In the gearbox of a hobby robot, this compound gear takes its drive from a 14-tooth pinion with a profile shift of +0.2 and hands it to a 32-tooth gear with a shift of -0.3, both of module 0.5 on one axis 11 mm away, and it should slow the first mesh about 2.1 times and the second about 2.7 times. It turns freely on a 2.5 mm steel pin at up to 1,700 rpm; with z = 0 at its lower end, the pinion's teeth reach up to z = 2.4, the 32-tooth gear lies from 3.9 to 5.4, and slower parts on the same pin stop it at -0.2 and at 6.1, the upper one being a gear face that its teeth mustn't rub. Its torque at stall is 11 N mm. Yearly need: 40,000.

The ratios give 30 teeth below and 12 above, and both pairs then add up to 44 teeth, which suits the 11 mm centres at module 0.5. The 12-tooth pinion is shifted by +0.3 to strengthen its roots; the wheel has -0.2 to match its partner.

The pinion carries 11 / 3 = 3.7 N on 1.5 mm of face. With a form factor of 0.3 that is 3.7 / (1.5 × 0.5 × 0.3) = 16 MPa, easy for acetal, which also needs no bush on a steel pin. The bore is 2.65 mm.

The wheel is 2.2 mm thick. The whole gear is 5.9 mm high, which leaves 0.2 mm of play at each end. At the top a 4.6 mm boss stands 0.2 mm above the teeth, so the boss takes the thrust and the tooth ends stay off the gear above. The mould's gate lies in a 0.4 mm dimple in the back, where its stub can't rub.

The part in build123d (millimetres):

```python
"""Second gear. A thrust boss keeps the ends of its pinion's teeth off the output gear."""

import math
from build123d import *

SEAT = 0.1
RUN = 0.15
SHAFT_FLOAT = 0.2
GATE_R, GATE_SINK_D, GATE_SINK = 4.2, 2.2, 0.4  # gates lie in dimples, so that their stubs rub nothing
MODULE = 0.5
PRESSURE_ANGLE = 20
BACKLASH = 0.1
SECOND_WHEEL = (30, -0.2, 16, 13.5)
SLOW_PINION = (12, 0.3, 7.3, 4.8)
SECOND_Z = -0.8
OUTPUT_Z = 5.3
SECOND_FACE = 2.2
THRUST_D, THRUST_H = 4.6, 0.2
LEAD_IN = 0.3
OUTPUT_PIN_D = 2.5
SIDES = (-1, 1)
ON_FLOOR = (Align.CENTER, Align.CENTER, Align.MIN)


def polar(radius, degrees):
    return radius * math.cos(math.radians(degrees)), radius * math.sin(math.radians(degrees))


def gate_sink():
    """The dimple for a gate, in a face at z = 0 that looks down."""
    with BuildPart() as sink:
        Cone(GATE_SINK_D / 2, GATE_SINK_D / 2 - GATE_SINK / 2, GATE_SINK, align=ON_FLOOR)
    return sink.part


def bore(diameter, length):
    """A hole that rises from its mouth at z = 0, with a lead-in."""
    with BuildPart() as hole:
        Cylinder(diameter / 2, length, align=ON_FLOOR)
        Cone(diameter / 2 + LEAD_IN, diameter / 2, LEAD_IN, align=ON_FLOOR)
    return hole.part


def spur(gear, turn=0):
    """Involute outline with round roots and a tooth on +x, turned by so many pitches."""
    teeth, shift, tip_d, root_d = gear
    pitch, alpha = MODULE * teeth / 2, math.radians(PRESSURE_ANGLE)
    base, tip, root = pitch * math.cos(alpha), tip_d / 2, root_d / 2
    thickness = MODULE * (math.pi / 2 + 2 * shift * math.tan(alpha)) - BACKLASH / 2

    def flank(radius, side):
        phi = math.acos(base / radius)
        return polar(radius, side * math.degrees(thickness / (2 * pitch) + math.tan(alpha) - alpha - math.tan(phi) + phi))

    step = 360 / teeth
    with BuildLine() as tooth:
        for side in SIDES:
            ThreePointArc(*[flank(radius, side) for radius in (base, 0.55 * base + 0.45 * tip, tip)])
        Line(flank(tip, -1), flank(tip, 1))
        ThreePointArc(flank(base, 1), polar(root, step / 2), Vector(flank(base, -1)).rotate(Axis.Z, step))
    with BuildSketch() as outline:
        make_face([edge.rotate(Axis.Z, (k + turn) * step) for k in range(teeth) for edge in tooth.edges()])
    return outline.sketch


def pinion_teeth(gear, length, turn=0):
    """A pinion from z = 0 up, its teeth chamfered at the end that the wheel slides onto."""
    with BuildPart() as pinion:
        Cylinder(gear[2] / 2 + SEAT, length, align=ON_FLOOR)
        chamfer(pinion.edges().sort_by(Axis.Z)[-1], LEAD_IN + SEAT)
        extrude(spur(gear, turn), length, dir=(0, 0, 1), mode=Mode.INTERSECT)
    return pinion.part


wheel = SECOND_WHEEL
face = SECOND_FACE
height = OUTPUT_Z - SHAFT_FLOAT - SECOND_Z
pin = OUTPUT_PIN_D
thrust = THRUST_H

with BuildPart() as gear:
    extrude(spur(wheel), face, dir=(0, 0, 1))
    add(pinion_teeth(SLOW_PINION, height - thrust, 0.5))
    Cylinder(THRUST_D / 2, height, align=ON_FLOOR)
    add(bore(pin + RUN, height), mode=Mode.SUBTRACT)
    with Locations((GATE_R, 0)):
        add(gate_sink(), mode=Mode.SUBTRACT)

result = gear.part
```
